- One of two supports for a shaft that swings hooks under a cardboard case.
- It stands on the outer face of a clamp jaw, an aluminium plate 10 mm thick that may be drilled and tapped.
- The shaft's axis runs parallel to the plate, 24 mm off its face.
- The journal is 15.8 mm in diameter and turns in a plain bush, 16 × 20 × 20 long, which the block must hold tight.
- The shaft's thicker part ends 0.3 mm before the block. The nearest hook is 10 mm away.
- Load at the journal: 400 N in any direction across the shaft, jolts included.
- The jaw travels at the end of a robot arm, so weight counts.
- 2,400 a year are wanted.

400 N on a 16 × 20 mm bush is only 1.3 MPa, so the block is sized by its bush and screws. Flat bar of 6061 aluminium, sawn to 44 × 20 × 70 mm, needs no shaping beyond its holes.

The 20 mm width matches the bush, whose seat is bored 0.04 mm tight straight through. With the axis 24 mm off the jaw, a depth of 44 leaves 10 mm of metal outside the seat and 14 on the jaw's side.

Two M8 screws pass through the block into the jaw, 24 mm above and below the axis. That spread resists tipping, and it keeps 9.5 mm between the seat and the screws' holes, and 10.8 mm between the seat and their counterbores. The counterbores are 8 mm deep, so the heads sit flush.

The block is anodised, since it works in the open beside the hooks.

The model, in build123d:

```python
"""Hook block."""

import math
from dataclasses import dataclass
from functools import cache
from build123d import *

LEAD_IN = 1
PITCH = {3: 0.5, 4: 0.7, 5: 0.8, 6: 1, 8: 1.25, 10: 1.5, 12: 1.75, 16: 2, 24: 3}
CLEARANCE = {3: 3.4, 4: 4.5, 5: 5.5, 6: 6.6, 8: 9, 10: 11, 12: 13.5, 16: 17.5, 24: 25}
RING_PRESS = 0.04
RING_EDGE = 0.5
CORD_LEAD_IN = (3, 18)  # ISO 3601-2: length and angle of the cone that leads an O-ring into its bore
CASE = (360, 300, 275)
CASE_X = -10
JAW_SHEET = 10
PAD = (280, 250, 3)
HOOK_X = 207
HOOK_Z = -435
HOOK_BLOCK_SIDE, HOOK_BLOCK, HOOK_JOURNAL = 120, (44, 20, 70), 16


def grid(xs, ys):
    return [(x, y) for x in xs for y in ys]


def right(side, x=0, z=0):
    """A face that looks toward -y; its own x and y are the part's x and z."""
    return Plane((x, -side, z), x_dir=(1, 0, 0), z_dir=(0, -1, 0))


def front(x, y=0, z=0):
    return Plane((x, y, z), x_dir=(0, 1, 0), z_dir=(1, 0, 0))


def outline(*corners):
    """A flat face through corners (x, y) or (x, y, radius)."""
    points, turns = [Vector(*corner[:2]) for corner in corners], []
    for before, here, after, corner in zip(points[-1:] + points, points, points[1:] + points[:1], corners):
        radius = corner[2] if len(corner) > 2 else 0
        back, on = (before - here).normalized(), (after - here).normalized()
        half = math.radians(back.get_angle(on)) / 2
        crown = here + (back + on).normalized() * (radius / math.sin(half) - radius) if radius else None
        turns.append((here + back * (radius / math.tan(half)), crown, here + on * (radius / math.tan(half))))
    edges = []
    for (start, crown, end), following in zip(turns, turns[1:] + turns[:1]):
        if crown is not None:
            edges.append(Edge.make_three_point_arc(start, crown, end))
        edges.append(Edge.make_line(end, following[0]))
    face = Face(Wire(edges))
    return face if face.normal_at().Z > 0 else outline(*corners[::-1])


def turned(*profile):
    """A solid of revolution about z, through corners (radius, z) or (radius, z, fillet)."""
    return Solid.revolve(Plane.XZ * outline(*profile), 360, Axis.Z)


@dataclass
class Holes:
    """A pattern of like holes whose mouths lie in one plane."""
    plane: Plane
    spots: list
    d: float
    depth: float
    tapped: bool = False
    through: bool = False
    counterbore: tuple = ()  # diameter, depth
    fine: float = 0
    reamed: bool = False

    @property
    def pitch(self):
        return self.fine or PITCH[self.d]

    @property
    def core(self):
        return round(self.d - self.pitch, 1) if self.tapped else self.d

    @property
    def drilled(self):
        return self.depth + (3 * self.pitch if self.tapped and not self.through else 0)

    def places(self, lift=0):
        return [self.plane.location * Pos(x, y, lift) for x, y in self.spots]

    def threads(self):
        return [{"male": False, "d": self.d, "pitch": self.pitch, "from": list(a.position), "to": list(b.position)}
                for a, b in zip(self.places(), self.places(-self.depth))]

    def cutters(self):
        mouth, sunk = self.counterbore or (self.d, 0)
        profile = [(0, 0.5), (mouth / 2, 0.5)] + ([(mouth / 2, -sunk), (self.d / 2, -sunk)] if sunk else []) + [(self.d / 2, -self.depth)]
        if self.drilled > self.depth:
            profile += [(self.core / 2, -self.depth), (self.core / 2, -self.drilled)]
        hole = turned(*profile, (0, -self.drilled))
        return [place * hole for place in self.places()]


@dataclass
class Bore:
    """A stepped bore: (diameter, depth) from its mouth inward. So many of its steps are seats, each with a lead-in."""
    plane: Plane
    steps: list
    seats: int = 1
    sealed: bool = False  # an O-ring slides into its last step

    def cord_cone(self):
        """Radius and level at both ends of the O-ring's lead-in."""
        (_, level), (d, _) = self.steps[-2:]
        length, angle = CORD_LEAD_IN
        return [(d / 2 + length * math.tan(math.radians(angle)), -level), (d / 2, -level - length)]

    def cutters(self):
        mouth = self.steps[0][0] / 2
        profile, level = [(0, 0.5), (mouth + LEAD_IN + 0.5, 0.5)], -LEAD_IN
        for k, (d, depth) in enumerate(self.steps):
            if self.sealed and k == len(self.steps) - 1:
                profile += self.cord_cone()
            else:
                profile += [(d / 2 + RING_EDGE, level), (d / 2, level - RING_EDGE)] if 0 < k < self.seats else [(d / 2, level)]
            profile.append((d / 2, -depth))
            level = -depth
        return [self.plane * turned(*profile, (0, level))]


def machine(*features):
    """Cuts bores and hole patterns from the piece that is being built."""
    add([cutter for feature in features for cutter in feature.cutters()], mode=Mode.SUBTRACT)


JAW_X = CASE_X + CASE[0] / 2 + PAD[2] + JAW_SHEET  # the jaw's outer face
JAW_BLOCK_TAPS = Holes(front(JAW_X, 0, HOOK_Z), grid((-HOOK_BLOCK_SIDE, HOOK_BLOCK_SIDE), (-24, 24)), 8, JAW_SHEET, tapped=True, through=True)
HOOK_BUSH = (HOOK_JOURNAL, 20, HOOK_BLOCK[1])
HOOK_BLOCK_BORE = Bore(right(HOOK_BLOCK[1] / 2, HOOK_X - JAW_X), [(HOOK_BUSH[1] - RING_PRESS, HOOK_BUSH[2])])
HOOK_BLOCK_HOLES = Holes(front(HOOK_BLOCK[0]), [(0, z) for _, z in JAW_BLOCK_TAPS.spots[:2]], CLEARANCE[8], HOOK_BLOCK[0], through=True, counterbore=(14, 8))


@cache
def make_hook_block():
    with BuildPart() as block:
        Box(*HOOK_BLOCK, align=(Align.MIN, Align.CENTER, Align.CENTER))
        machine(HOOK_BLOCK_BORE, HOOK_BLOCK_HOLES)
    return block.part


result = make_hook_block()
```
